- This is the long outer half of a telescoping lock that ties a car's steering wheel to a pedal. It hooks round the pedal's arm, which is 6 to 15 mm thick.
- Datum: x runs along the bar toward the pedal, from the lock's bolt at x = 0.
- The lock's housing receives it in a round socket, 16.25 mm across, from a shoulder at x = 8 to x = 46.
- A hardened dowel, 3 mm across and 12 mm long, crosses the socket at x = 15. It runs along z, centred on the bar, with its axis at y = 8.4. It must be able to carry the whole pull.
- A 12 mm rod slides and turns inside, as far as x = 240.
- The pedal's seat lies at about x = 410. The pull there is 1.5 kN along x.
- Wet shoes, grit, up to 80 °C.
- 100,000 a year.

The pull sits beside the bar's axis, so the tube is sized for bending. I take 16 × 1.6 mm tube in S355: it fits the socket, and its 12.8 mm bore leaves the rod 0.8 mm of play.

The hook is one bend of 28 mm radius, or 1.75 diameters, made over a mandrel so that it stays round. It leaves a 40 mm gap, ample for the arm. The bend stops at 177°, so the 75 mm leg opens slightly toward its tip.

Bending gives 1,500 × 28 / 237 mm³ = 177 MPa and tension 21 MPa, against a yield of 355. The inside of the bend sees somewhat more.

A 3.2 mm round notch takes the dowel. It leaves 0.4 mm of wall, so the dowel stays out of the rod's way. The dowel bears on about 6 mm² of steel, at 250 MPa.

Both ends have a 0.5 mm outer chamfer, which leads the tube into its socket. Powder coat protects the outside; the socketed end is masked.

The model, in FreeCAD:

```python
"""Tube."""

import math

import FreeCAD as App
import Part
from FreeCAD import Vector

TUBE_D = 16
TUBE_WALL = 1.6
TUBE_CHAMFER = 0.5  # leads into the housing
TUBE_END_X = 8  # it seats on a shoulder in the housing
TUBE_PIN_AT = (15, 8.4)  # a dowel lies across it there, half in the housing
NOTCH_D = 3.2  # takes that dowel
PEDAL_BEND_X = 389
PEDAL_R = 28
PEDAL_ANGLE = 177
PEDAL_LEG = 75


def hook_path(start_x, bend_x, radius, angle, leg):
    """Centre line of a J: along x, round toward -z, and back."""
    side = math.copysign(1, bend_x - start_x)
    a = math.radians(angle)

    def on_bend(t):
        return Vector(
            bend_x + side * radius * math.sin(t), 0, radius * (math.cos(t) - 1)
        )

    start = Vector(start_x, 0, 0)
    bend_start = Vector(bend_x, 0, 0)
    bend_end = on_bend(a)
    end = bend_end + Vector(side * leg * math.cos(a), 0, -leg * math.sin(a))
    return Part.Wire(
        [
            Part.LineSegment(start, bend_start).toShape(),
            Part.Arc(bend_start, on_bend(a / 2), bend_end).toShape(),
            Part.LineSegment(bend_end, end).toShape(),
        ]
    )


def round_bar(path, radius):
    """Solid round bar along a path that starts at the tube's end."""
    circle = Part.Circle(Vector(TUBE_END_X, 0, 0), Vector(1, 0, 0), radius)
    return path.makePipeShell([Part.Wire([circle.toShape()])], True, False)


# The bend is drawn over a mandrel and stays round, without the pinches of a crushed bend
path = hook_path(TUBE_END_X, PEDAL_BEND_X, PEDAL_R, PEDAL_ANGLE, PEDAL_LEG)
tube = round_bar(path, TUBE_D / 2).cut(round_bar(path, TUBE_D / 2 - TUBE_WALL))
# Only the outer edge of each end is longer than the middle of the wall
end_edges = [
    edge
    for face in tube.Faces
    if isinstance(face.Surface, Part.Plane)
    for edge in face.Edges
    if edge.Length > math.pi * (TUBE_D - TUBE_WALL)
]
tube = tube.makeChamfer(TUBE_CHAMFER, end_edges)
notch = Part.makeCylinder(NOTCH_D / 2, TUBE_D, Vector(*TUBE_PIN_AT, -TUBE_D / 2))

result = tube.cut(notch)
Part.show(result)
```
